At the end of each flipper of a tracked robot, a belt wheel turns on two 17 × 26 × 5 ball bearings, and this fixed axle carries them from one side only. Measured from the flipper plate's inner face, the bearings lie at 6 to 11 mm and 32 to 37 mm, and the wheel's outer face at 6 mm. The plate has an M8 thread, set 2.5 mm off the flipper's centre line. The axle must also let the wheel be shifted by 5 mm along the flipper to set the belt, with the wheel in place. One tip can take 816 N, in water and grit. A year's build needs 100.

An eccentric axle does both jobs with no added parts. Its 8.2 mm hole for the M8 screw is 2.5 mm off centre, so turning the axle moves the wheel 2.5 mm either way along the flipper.

The bearing journal is Ø17 × 31 mm. Behind it a Ø19.5 foot, 6 mm long, stops the outer bearing's inner ring and stands on the plate. Two flats 17 mm apart on that foot take a thin spanner, in the gap between wheel and plate.

The load acts about 21.5 mm from the plate: 816 N × 21.5 mm = 17.5 N·m. An M8 screw at some 12 kN, with at least 7.25 mm to the foot's edge, resists 87 N·m before the foot tips over its edge. The hole leaves 1.9 mm of wall at its thinnest.

It is turned from 303 stainless bar, which cuts easily and needs no coating in the wet. The off-centre hole is drilled in a jig.

The model, in FreeCAD:

```python
"""Tip axle."""

import FreeCAD as App
import Part
from FreeCAD import Vector

GRIP = 0.01  # off the diameter of a ball bearing's seat (M7), and on that of its journal (k5)
BEARINGS = {"6803": (17, 26, 5)}
PLATE_Y = 272
TIP_BEARINGS, TIP_THROW, TIP_FLATS = (235, 261), 2.5, 17
Z = Vector(0, 0, 1)

TIP_COLLAR, TIP_AXLE_HOLE = TIP_BEARINGS[1] + BEARINGS["6803"][2] - TIP_BEARINGS[0], 8.2


def make_tip_axle():
    """From its free end, z = 0; the flipper plate's inner face is at z = 37.

    Its hole is off centre: turned by its flats, it lets the flipper belt out or takes it up by 5.
    """
    r, length = (BEARINGS["6803"][0] + GRIP) / 2, PLATE_Y - TIP_BEARINGS[0]
    points = [(0, 0), (r - 0.3, 0), (r, 0.3), (r, TIP_COLLAR), (9.75, TIP_COLLAR), (9.75, length), (0, length), (0, 0)]
    half = Part.Face(Part.makePolygon([Vector(x, 0, z) for x, z in points]))
    axle = half.revolve(Vector(0, 0, 0), Z, 360)

    flats_z = TIP_COLLAR + 1.5
    cuts = [
        Part.makeBox(TIP_FLATS / 2, 2 * TIP_FLATS, length - flats_z, Vector(x, -TIP_FLATS, flats_z))
        for x in (-TIP_FLATS, TIP_FLATS / 2)
    ]
    cuts.append(Part.makeCylinder(TIP_AXLE_HOLE / 2, length, Vector(0, TIP_THROW, 0), Z))
    return axle.cut(cuts).removeSplitter()


result = make_tip_axle()
Part.show(result)
```
